Wanted, 50,000 times a year: the small roller under the nose of a robot vacuum. It turns on a fixed steel pin, 3 mm thick, whose centre is 8.5 mm above the floor. The fork around it is 15 mm wide inside, and its roof is 9.5 mm above the pin's centre.

The roller carries up to 16 N at 0.3 m/s over tiles, wood and thin rugs, through dust and hair and without any oil. The fork swivels behind a vertical axis 8.5 mm away, so the roller is often twisted on the spot, and it shouldn't mark the floor or resist the turn.

The pin's height fixes the diameter at 17 mm. A plain cylinder would scrub along its whole length each time the fork swivels, so I make a barrel: 17 mm in the middle and 14.8 mm at the ends. On a hard floor it touches near its crown only. The length of 14.4 mm leaves 0.3 mm at each side of the fork.

At 0.3 m/s it turns 5.6 times a second, and the bore slides on the pin at 53 mm/s. As the bore is narrowest in the middle, the straight pin bears only there at first, and the acetal wears in. Once it has lost 0.03 mm all round, 5.4 mm of its length carry the load at 16 / (3 × 5.4) = 1 MPa. Times the speed that is 0.05 MPa m/s, about half of what acetal bears dry, so it needs no bush.

The mould parts at the crown. Both ends are cored to leave a rim, a hub and a 2 mm web between them, as a solid barrel would sink and run out of round. The bore is 3.16 mm in the middle and opens to 3.3 mm at the ends, which is the draft for its two core pins.

The part in CadQuery (millimetres):

```python
"""Caster roller. Its axis, level in use, is z here, and the origin is its centre."""

import math

import cadquery as cq

ROLLER_D = 17
ROLLER_L = 14.4
CASTER_AXLE_D = 3

r, half = ROLLER_D / 2, ROLLER_L / 2

# The crowned tread leaves the middle with a slope of 0.02 inward.
bulge = math.tan((math.atan2(1.1, half) - math.atan(0.02)) / 2) / 2
tread_mid = (r - 1.1 / 2 + bulge * half, half / 2 + bulge * 1.1)

result = (
    cq.Workplane("YZ")
    .moveTo(r, 0)
    .threePointArc(tread_mid, (r - 1.1, half))
    .lineTo(r - 2.7, half)
    .lineTo(r - 2.9, 1)
    .lineTo(3.2, 1)
    .lineTo(3, half)
    .lineTo(CASTER_AXLE_D / 2 + 0.16, half)
    .lineTo(CASTER_AXLE_D / 2 + 0.08, 0)
    .close()
    .revolve(360, (0, 0, 0), (0, 1, 0))
    .mirror("XY", union=True)
)
```
